Needed: the fixed inner raceway of a crossed roller slide, 4,000 a year. Lengths run forward from a shoulder in the body; heights are from the roller plane, positive toward the body.

- Body seat: 24 mm wide, at height 6.5. M6 screws come through it at 29.5 and 69.5 mm.
- The moving table's floor is at height −5.
- Two rows of 5 mm rollers, crossed at ±45°, run 12.5 mm either side of centre. Their cages' square bars run in the grooves and reach 74.3 mm forward; the cages' flat strips, outside the guide's flanks, reach 1 mm further.
- M5 mounting bolts, heads 8.5 mm across and 5 mm high, pass through from the table side at 10 and 55 mm. They must not stand proud.
- Each end takes a 0.8 mm stop plate, held by two M3 screws 12 mm apart with 1.65 mm heads. A moving plate comes back to 79 mm.
- Loads: 9 N m in pitch or roll; 42 N m of yaw in a stop blow.
- Greased, open to room air.

Line contact under shock needs hard, accurate flanks, so this is O1 tool steel: milled soft, hardened, then ground on its long faces and both raceways. Each 90° groove has a 1 mm wide relief at its root, where the wheel runs out.

The bar is 75.5 mm long. That carries the cages' bars to their forward end with 1.2 mm to spare, and the stop plate's screw heads still clear the moving plate by about 1 mm. At 23.97 mm wide it slips into the seat with 0.03 mm of play. It is 11 mm high, from the seat to 0.5 mm above the table's floor.

The M6 threads go right through. The mounting bolts get 9.5 mm counterbores, 5.5 mm deep, which hide the heads and leave 5.5 mm of steel under them. A 0.5 mm radius at each counterbore's floor avoids a sharp corner in hardened steel. Flared groove ends lead the rollers in.

CAD program (build123d, mm):

```python
"""Centre guide. Screwed to the body, it ends just short of the front face, so that the end plate clears it over the whole stroke."""

import math
from typing import NamedTuple
from build123d import *

class Bore(NamedTuple):
    """A hole from a face: drilled, and then tapped, reamed or counterbored."""
    drill: float
    depth: float                 # of the full diameter
    blind: bool = True           # ends in the drill's point
    thread: float = 0
    pitch: float = 0
    thread_depth: float = 0
    sink: float = 0              # counterbore
    sink_depth: float = 0
    mouth: float = 0.3           # lead-in chamfer
    sink_r: float = 0            # at the counterbore's floor, in steel that is hardened


DRILL_POINT = 140
BORE_Z = 35
ROLLER_Y, ROLLER_Z = 12.5, 14.5
SEAT_W, SEAT_Z = 24, -14                        # seat of the centre guide, whose flanks set the line of travel
SEAT_STOP_L = 5
MOUNT_XS = (15, 60)
GUIDE_SCREW_XS = (34.5, 74.5)
RAIL_SEAT_Z = 10
ROLLER_D = 5
VEE = ROLLER_D / math.sqrt(2)                   # from a roller's centre to the root of a 90 degree groove
VEE_RELIEF_W, VEE_RELIEF = 1, 0.2               # run-out for the grinding wheel
VEE_LEAD = 0.5                                  # lead-in at the raceways' ends
BAR_CHAMFER = 0.3
GUIDE_X, GUIDE_L, GUIDE_W = SEAT_STOP_L, 75.5, SEAT_W - 0.03
GUIDE_ZS = (RAIL_SEAT_Z - ROLLER_Z, BORE_Z + SEAT_Z - ROLLER_Z)
GUIDE_H = GUIDE_ZS[1] - GUIDE_ZS[0]
GUIDE_THREAD = Bore(5, GUIDE_H, False, 6, 1, GUIDE_H)
GUIDE_BOLT_HOLE = Bore(5.5, GUIDE_H, False, sink=9.5, sink_depth=5.5, sink_r=0.5)
GUIDE_STOPPER_YS = (-6, 6)
STOPPER_THREAD = Bore(2.5, 5.8, True, 3, 0.5, 5, mouth=0.2)
CORNER = (Align.MIN, Align.MIN)


def turned(*points):
    """The solid that an outline of (radius, z) points sweeps about Z."""
    with BuildPart(mode=Mode.PRIVATE) as solid:
        with BuildSketch(Plane.XZ):
            Polygon(*points, align=None)
        revolve(axis=Axis.Z)
    return solid.part


def point_length(d):
    return d / 2 / math.tan(math.radians(DRILL_POINT / 2))


def drill(hole, normal, spots):
    """Cuts the hole at each spot of a face that looks along normal."""
    r, wide, step = hole.drill / 2, (hole.sink or hole.thread or hole.drill) / 2, hole.sink_depth or hole.thread_depth
    side = [(wide + hole.mouth, 0), (wide, -hole.mouth)] if hole.mouth else [(wide, 0)]
    if step:
        side.append((wide, -step))
    if 0 < step < hole.depth:
        side.append((r, -step))
    if step < hole.depth:
        side.append((r, -hole.depth))
    cutter = turned((0, 0), *side, (0, -hole.depth - hole.blind * point_length(hole.drill)))
    if hole.sink_r:
        cutter = cutter.fillet(hole.sink_r, rim(cutter, hole.sink, -step))
    with Locations(*[Plane(spot, z_dir=normal).location for spot in spots]):
        add(cutter, mode=Mode.SUBTRACT)


def span(y0, y1, z0, z1, mode=Mode.ADD):
    """A rectangle between two corners of the open sketch."""
    with Locations((min(y0, y1), min(z0, z1))):
        Rectangle(abs(y1 - y0), abs(z1 - z0), align=CORNER, mode=mode)


def raceway(y, toward):
    """Cuts a V-groove and its root relief for the rollers at y; toward is the side on which the steel lies."""
    with Locations((y, 0)):
        RegularPolygon(VEE, 4, mode=Mode.SUBTRACT)
    span(y, y + toward * (VEE + VEE_RELIEF), -VEE_RELIEF_W / 2, VEE_RELIEF_W / 2, Mode.SUBTRACT)


def raceway_lead(x, y, way):
    """Flares the V-groove for the rollers at y, in the end face at x that looks along way."""
    with BuildSketch(Plane((x, y, 0), x_dir=(0, 1, 0), z_dir=(-way, 0, 0)), mode=Mode.PRIVATE) as mouth:
        RegularPolygon(VEE + VEE_LEAD * math.sqrt(2), 4)
    extrude(mouth.sketch, amount=2 * VEE_LEAD, taper=45, mode=Mode.SUBTRACT)


def rim(shape, d, z):
    """The circular edges of diameter d at the height z."""
    return shape.edges().filter_by(GeomType.CIRCLE).filter_by(lambda e: abs(2 * e.radius - d) < 1e-3 and abs(e.arc_center.Z - z) < 1e-3)


with BuildPart() as guide:
    with BuildSketch(Plane.YZ) as section:
        span(-GUIDE_W / 2, GUIDE_W / 2, *GUIDE_ZS)
        chamfer(section.vertices(), BAR_CHAMFER)
        for side in (-1, 1):
            raceway(side * ROLLER_Y, -side)
    extrude(amount=GUIDE_L)
    drill(GUIDE_THREAD, (0, 0, 1), [(x - GUIDE_X, 0, GUIDE_ZS[1]) for x in GUIDE_SCREW_XS])
    drill(GUIDE_BOLT_HOLE, (0, 0, -1), [(x - GUIDE_X, 0, GUIDE_ZS[0]) for x in MOUNT_XS])
    for x, way in ((0, -1), (GUIDE_L, 1)):
        drill(STOPPER_THREAD, (way, 0, 0), [(x, y, 0) for y in GUIDE_STOPPER_YS])
        for side in (-1, 1):
            raceway_lead(x, side * ROLLER_Y, way)

result = guide.part
```
